The transistors of a small motor controller heat up in bursts. Design the piece that evens out their heat and passes it to the air; 2,000 a year.

The board is 18 × 34 mm; take its centre as the origin, with y along its length. The transistors stand 0.95 mm high on it. A soft insulating pad, 0.5 mm thick and cut to your outline, lies between them and your piece. Wires are soldered to the board at y 14.9 and y -14.8, and their joints must stay clear. A thin shrink sleeve, 18 mm wide inside with rounded upper corners, goes tightly over everything, so nothing may pierce it. Foam presses on the sleeve from above.

Full throttle makes 1.8 W for up to 110 s. The craft flies, so grams count.

Heat has to spread sideways under a sleeve, so a flat sheet is enough, and fins would pierce the sleeve. I take 0.5 mm aluminium 5052, which weighs about 0.5 g. If half of the 1.8 W flows 11 mm along it, the drop is about 9 K.

The outline is 16.4 × 22 mm. That leaves 0.8 mm on each side for the sleeve's rounded corners. Centred at y 1.5, it ends 2.4 mm short of the line of joints at one end and 5.3 mm short at the other. Its corners have a 1.5 mm radius so that they do not cut the sleeve as it shrinks.

Laser cutting needs no tool for so simple a shape. The pieces are then tumbled, because a burr could go through the pad to the transistors or through the sleeve.

The model, in OpenSCAD:

```openscad
// Heat spreader. The origin is the middle of its underside, which lies over y 1.5 of the board.

$fn = 96;

spreader = [16.4, 22, 1.5];  // width, length, corner radius
spreader_t = 0.5;

module oblong(width, length, corner) {
    offset(r = corner)
        square([width - 2 * corner, length - 2 * corner], center = true);
}

module spreader_outline() {
    oblong(spreader[0], spreader[1], spreader[2]);
}

linear_extrude(height = spreader_t)
    spreader_outline();
```
